- Job: a fixed axle that carries one road roller inside the track of a panel-cleaning robot.
- Datum: outer face of the side frame, a 6 mm plate with a 14 mm hole. Behind it is a 2 mm wall with a 9 mm hole, open to the inside for tools.
- Roller: two 6000 bearings (bore 10, inner ring 15.1 mm across, 8 mm wide) fill the ends of a hub from 45 to 67 mm outboard. Leave 0.3 mm of end play.
- Outboard of the roller, a 14 mm spacer and a sheet guard are held on the axle's end by an M5 screw.
- Load: half of the robot's 350 N, so 175 N at 56 mm from the datum.
- Outdoors, with wash water and grit. The bearings must slide off by hand.
- 1200 a year.

This is a short cantilever, fixed from one side and wet all its life, so I turn it from stainless 303.

A 14 mm pilot, 5.5 mm long, centres it in the frame without reaching through the plate. The 20 mm body behind it gives a shoulder on the frame's face, and an M8 screw from inside pulls that shoulder tight. The thread is 20 mm deep.

The body steps to 14 mm before the roller. That shoulder touches only the bearing's 15.1 mm inner ring and stays off its seal. The seat is 0.01 mm under 10 mm, so bearings slide on and off. It ends at 67.3 mm, which leaves the 0.3 mm of play once the spacer is screwed against it with M5.

Where the 14 mm section starts, 24 mm out, the moment is 175 × 32 = 5.6 N m, or 21 MPa. At the 10 mm seat it is 175 × 11 = 1.9 N m, or 20 MPa. Both are low for this steel.

The part in FreeCAD (millimetres):

```python
"""Roller axle."""

import FreeCAD as App
import Part
from FreeCAD import Vector

EDGE = 0.5  # lead-in on turned corners
SLIP = 0.03  # play of a pilot, taken off the shaft
AXLE_FIT = -0.01
PITCH = {3: 0.5, 4: 0.7, 5: 0.8, 6: 1, 8: 1.25}
BEARING = {6000: (10, 26, 8, 15.1), 6002: (15, 32, 9, 20.4), 2202: (15, 35, 14, 19)}  # bore, outside, width, inner ring
PLATE = 6
TUB_X = 178
FRAME_X = TUB_X + PLATE
TRACK_X = 240
ROLLER_WEB = 22
ROLLER_PILOT = 14
AXLE_PILOT_L = 5.5
AXLE_BODY_L = 24
AXLE_THREAD = 20
END_THREAD = 12
ROLLER_IN = TRACK_X - ROLLER_WEB / 2 - FRAME_X
ROLLER_OUT = ROLLER_IN + ROLLER_WEB
FLOAT = 0.3  # end play of the roller
Z = Vector(0, 0, 1)


def turned(start, steps):
    """A round piece along z. steps are (diameter, up to z) from start."""
    pieces = []
    for d, z in steps:
        pieces.append(Part.makeCylinder(d / 2, z - start, Z * start))
        start = z
    return pieces[0].multiFuse(pieces[1:]).removeSplitter()


def circles(shape, places):
    """The circular edges about z at the given (diameter, z)."""
    return [
        e for e in shape.Edges
        if isinstance(e.Curve, Part.Circle)
        and any(abs(e.Curve.Radius - d / 2) < 1e-4 and abs(e.Curve.Center.z - z) < 1e-4 for d, z in places)
    ]


def tapped(d, depth, at, way):
    """A blind tapped hole from at along way, with the drill's run-out and point."""
    core, drilled = (d - PITCH[d]) / 2, depth + 3 * PITCH[d]
    thread = Part.makeCylinder(d / 2, depth, at, way)
    run_out = Part.makeCylinder(core, drilled - depth, at + way * depth, way)
    point = Part.makeCone(core, 0, 0.6 * core, at + way * drilled, way)
    return thread.multiFuse([run_out, point]).removeSplitter()


end = ROLLER_OUT + FLOAT
pilot_d = ROLLER_PILOT - SLIP
seat_d = BEARING[6000][0] + AXLE_FIT

axle = turned(-AXLE_PILOT_L, [(pilot_d, 0), (20, AXLE_BODY_L), (14, ROLLER_IN), (seat_d, end)])
outer_corners = [(pilot_d, -AXLE_PILOT_L), (20, 0), (20, AXLE_BODY_L), (14, ROLLER_IN), (seat_d, end)]
axle = axle.makeChamfer(EDGE, circles(axle, outer_corners))
axle = axle.cut(tapped(8, AXLE_THREAD, Z * -AXLE_PILOT_L, Z))
axle = axle.cut(tapped(5, END_THREAD, Z * end, Z * -1))

result = axle
Part.show(result)
```
